Design the panel where five leads of a surgical robot unplug. It stands on a flat plate with two M4 threads 70 mm apart, 17 mm behind the panel's outer face. Each M4 screw has a toothed washer 8 mm across under its head.

The five feed-through sockets have M15 x 1 bodies, 18 mm long, that go in from outside. Their outer flanges are 18 mm across. Behind the panel each gets a toothed washer 21 mm across and a nut. An elbow plug then reaches 26.5 mm further in, and its lead leaves upward. A column begins 65 mm behind the outer face.

A hand may push a socket with 50 N while plugging in. The sockets' screens must be earthed through the panel to the plate below. Five panels are needed a year.

An upright face on a foot is one bend, so the panel is laser-cut from 2 mm 5052-H32, which bends at an inner radius of 2 mm without cracking. No tool has to be made for five pieces.

The 21 mm washers decide the layout. At a pitch of 22 mm they clear each other by 1 mm, and five of them fit in a width of 114 mm with 2.5 mm left at each end. The holes are 15.3 mm, 28 mm above the plate, which keeps washers and plugs over the foot's screw heads. The face is 44 mm high.

A 50 N push at 28 mm gives 1400 N·mm at the bend. Over the full width that is 1400 / (114 x 2² / 6) = 18 MPa.

The foot reaches 24 mm inward, with 4.5 mm holes 7 mm from its edge. Sockets and plugs take 44.5 of the 65 mm behind the face. The anodising is masked where the toothed washers bite, behind the face and round the foot's two holes. The plate's M4 threads must be bare too, as the screws carry the earth down to it; then the whole earth path is bare metal.

The model, in CadQuery:

```python
"""Socket panel."""

import cadquery as cq

CLEARANCE = {2: 2.4, 2.5: 2.9, 3: 3.4, 4: 4.5, 5: 5.5, 6: 6.6, 8: 9, 10: 11}  # ISO 273 medium
PANEL_W = 114
PANEL_H = 44
PANEL_FOOT = 24
PANEL_T = 2
PANEL_BOLT = 35
SOCKET_Z = 28
SOCKET_D = 15
PANEL_BOLT_Y = 7 - PANEL_FOOT
SOCKET_HOLE = SOCKET_D + 0.3
SOCKETS_X = [22 * k for k in range(-2, 3)]

t = PANEL_T
panel = (
    cq.Workplane("YZ")
    .moveTo(-PANEL_FOOT, 0)
    .lineTo(-2 * t, 0)
    .tangentArcPoint((0, 2 * t), relative=False)
    .lineTo(0, PANEL_H)
    .lineTo(-t, PANEL_H)
    .lineTo(-t, 2 * t)
    .tangentArcPoint((-2 * t, t), relative=False)
    .lineTo(-PANEL_FOOT, t)
    .close()
    .extrude(PANEL_W / 2, both=True)
)
bolt_holes = (
    cq.Workplane("XY")
    .pushPoints([(side * PANEL_BOLT, PANEL_BOLT_Y) for side in (-1, 1)])
    .circle(CLEARANCE[4] / 2)
    .extrude(t)
)
socket_holes = (
    cq.Workplane("XZ")
    .pushPoints([(x, SOCKET_Z) for x in SOCKETS_X])
    .circle(SOCKET_HOLE / 2)
    .extrude(t)
)

result = panel.cut(bolt_holes).cut(socket_holes)
```
